- Job: carries the rubber tyre of a pipe crawler's wheel and joins it to the hub.
- Datum: the plane where the hub's flange bears, on the wheel's axis.
- Hub: a 19.96 mm pilot reaches inboard from the datum. Its 40 mm flange, 2.5 mm thick, lies outboard. Three M3 × 6 countersunk screws pass the flange on a 31.6 mm circle.
- Tyre: moulded on, bore 82.6 mm, from 7 mm inboard to 22.5 mm outboard. The mould must shut on bare metal at both ends.
- Wheel screw: its head, 16.4 mm across with two flats 15 mm apart, reaches 23.5 mm outboard (8.5 mm on the two middle wheels) and needs a spanner round it.
- The crawler's side cover begins 15 mm inboard.
- Worst load: 10 N m and 180 N on one wheel.
- Sewage and grit; 1,800 a year.

Everything here is concentric, so I turn the rim from sawn 6061-T6 billet, then tap it and tumble it.

- **Web:** 4 mm thick, just inboard of the datum, with a 20 mm bore for the pilot. The screws have 6 − 2.5 = 3.5 mm left for thread, which the web holds in full, so the holes are tapped through.
- **Torque:** 10 N m at a radius of 15.8 mm is 633 N, or 211 N per screw.
- **Barrel:** 82.6 mm across and 32 mm wide. It stands 2 mm past the tyre inboard and 0.5 mm outboard; these are the two lips for the mould. The outer one is all chamfer, 0.5 mm at 45°, so the mould needs a matching cone there; a plain bore would let rubber onto the chamfer.
- **Dish:** open toward the outside, which leaves room for the wheel screw and a tube spanner slotted for its flats. A flat spanner would foul the lip, which the head passes by 0.5 mm at most. Its wall tapers from 7.3 mm near the web to about 2 mm at the outer lip, which saves mass where the load is least.
- The inner edge stays 6 mm clear of the side cover.

CAD program (build123d, mm):

```python
"""Rim. z points outboard along the wheel's axis; the datum, where the hub's flange bears, lies at z = 85."""

from math import cos, radians, sin
from typing import NamedTuple
from build123d import *

SUB = Mode.SUBTRACT
DOWN = (Align.CENTER, Align.CENTER, Align.MAX)
TOP = (0, 0, 1)


def at(x, y, z, way=TOP):
    """A place whose z axis points that way."""
    return Plane((x, y, z), x_dir=(0, 1, 0) if way[0] and not way[2] else Vector(0, 1, 0).cross(Vector(way)) if way[0] else (1, 0, 0), z_dir=way).location


def polar(r, angle):
    return r * cos(radians(angle)), r * sin(radians(angle))


class Screws(NamedTuple):
    """A set of like screws. places: level with the tops of the countersunk heads; grip: from there to the tapped face."""
    standard: str
    d: float
    length: float
    grip: float
    places: list

    def seen_from(self, frame):
        return self._replace(places=[frame.inverse() * p for p in self.places])

    def on(self, *frames):
        return self._replace(places=[f * p for f in frames for p in self.places])


SUNK = "ISO10642"
PITCH = {1.6: 0.35, 2: 0.4, 2.5: 0.45, 3: 0.5, 4: 0.7, 5: 0.8, 6: 1, 8: 1.25, 10: 1, 12: 1.5, 16: 1, 30: 1.5, 36: 1}
RIM_R, RIM_IN, RIM_DISH, RIM_WEB, RIM_OUT = 41.3, 76, 81, 85, 108
HUB_OUT = 87.5
HUB_D = 20
HUB_SCREWS = Screws(SUNK, 3, 6, HUB_OUT - RIM_WEB, [at(*polar(15.8, a), HUB_OUT) for a in (30, 150, 270)])


def holes(places, d, deep):
    with Locations(*places):
        Cylinder(d / 2, deep, align=DOWN, mode=SUB)


def stepped(places, *points):
    """A stepped hole through (radius, depth) at each place."""
    half = Plane.XZ * profile((0, -points[0][1]), *((r, -deep) for r, deep in points), (0, -points[-1][1]))
    with Locations(*places):
        add(Solid.revolve(half.face(), 360, Axis.Z), mode=SUB)


def tapped(places, d, engaged):
    """Blind threads, with room for the tap's lead and the drill's run."""
    core, thread, drilled = (d - PITCH[d]) / 2, engaged + 1.5 * PITCH[d], engaged + 3.2 * PITCH[d]
    stepped(places, (d / 2, 0), (d / 2, thread), (core, thread), (core, drilled))


def taps_for(screws, through=0):
    mouths = [p * Pos(0, 0, -screws.grip) for p in screws.places]
    if through:
        holes(mouths, screws.d, through)
    else:
        tapped(mouths, screws.d, screws.length - screws.grip)


def turned(*points, axis=Axis.Z, mode=Mode.ADD):
    """A body of revolution through (radius, place along the axis)."""
    half = Plane.XZ * profile(*points) if axis == Axis.Z else profile(*(p[::-1] for p in points))
    revolve(half, axis, mode=mode)


def profile(*points):
    """A polygon of (x, y) or (x, y, corner radius)."""
    with BuildSketch() as sketch:
        with BuildLine():
            Polyline(*(p[:2] for p in points), close=True)
        make_face()
        for x, y, r in (p for p in points if len(p) == 3):
            fillet(sketch.vertices().sort_by_distance((x, y, 0))[0], r)
    return sketch.sketch


with BuildPart() as part:
    turned((HUB_D / 2, RIM_DISH), (34.5, RIM_DISH), (38.5, RIM_IN), (RIM_R, RIM_IN), (RIM_R, RIM_OUT - 0.5), (RIM_R - 0.5, RIM_OUT), (39, RIM_OUT), (34, RIM_WEB + 2), (32, RIM_WEB),
           (HUB_D / 2 + 0.6, RIM_WEB), (HUB_D / 2, RIM_WEB - 0.6))
    taps_for(HUB_SCREWS, through=RIM_WEB - RIM_DISH)

result = part.part
```
